A motor's power connector, 17.5 × 7 mm with R1.5 corners, stands up through a window in an aluminium plate, and the space round it needs a lining that steadies the connector and keeps the winding's warm air from the encoder behind. Seen from the plate's back face, the window is 20.5 × 10 mm with R3 corners and narrows by 0.33 mm a side over the plate's 3.1 mm; the connector ends 5 mm behind that face, and a plug's latch needs the last 2.5 mm. The lining is fitted from the back by hand before the plate is lowered over the connector, it sees about 115 °C, and 12,000 are used a year.

It has to be pushed through a hole and stay there, hot, without a fastener. Silicone is soft enough for that and stands 115 °C. It is compression-moulded and parted at its flange, and the lip strips out of the cavity.

The body fills the tapered window. On the back a flange 1.5 mm thick reaches 1.2 mm past the edge and stops it, leaving the latch its room. On the front a lip stands about 0.5 mm a side beyond the window's narrow end; its steep taper lets it squeeze through and then hold.

The opening is 0.1 mm larger than the connector all round, close enough to steady it. A 0.5 mm chamfer on the front side leads the connector in as the plate comes down.

The model, in CadQuery:

```python
"""Lead grommet. Lines the bearing plate's window, steadies the power header and keeps the winding's heat from the encoder; z = 0 is the plate's back."""

import cadquery as cq

CORE_DRAFT = 3
LEAD_IN = 0.5
PLATE_T = 3.6
PLATE_WEB = 0.5  # the web lies so far behind the rim's face
GROMMET_WALL, GROMMET_PLAY = 1.5, 0.1  # round the power header
GROMMET_LIP, GROMMET_FLANGE, GROMMET_LIP_H = 0.2, 1.2, 1.5  # beyond the window: the lip snaps through, the flange stops it
POWER_HEADER = (17.5, 7, 1.5)  # length, width, corners


def header_outline(header, grow=0):
    length, width, corner = header
    return cq.Sketch().rect(width + 2 * grow, length + 2 * grow).vertices().fillet(corner + grow).reset()


web = PLATE_T - PLATE_WEB
flange = (
    cq.Workplane("XY")
    .placeSketch(header_outline(POWER_HEADER, GROMMET_WALL + GROMMET_FLANGE))
    .extrude(-GROMMET_LIP_H)  # the flange that stops it
)
wall = (
    cq.Workplane("XY")
    .placeSketch(header_outline(POWER_HEADER, GROMMET_WALL))
    .extrude(web, taper=2 * CORE_DRAFT)
)
lip = (
    cq.Workplane("XY")
    .workplane(offset=web)
    .placeSketch(header_outline(POWER_HEADER, GROMMET_WALL + GROMMET_LIP))
    .extrude(GROMMET_LIP_H, taper=25)  # the lip that snaps through
)
opening = (
    cq.Workplane("XY")
    .placeSketch(header_outline(POWER_HEADER, GROMMET_PLAY))
    .extrude(2 * PLATE_T, both=True)
)
grommet = flange.union(wall).union(lip).cut(opening)
grommet = (
    grommet.faces(">Z")
    .wires(cq.selectors.LengthNthSelector(0))
    .edges()
    .chamfer(LEAD_IN)
)

result = grommet
```
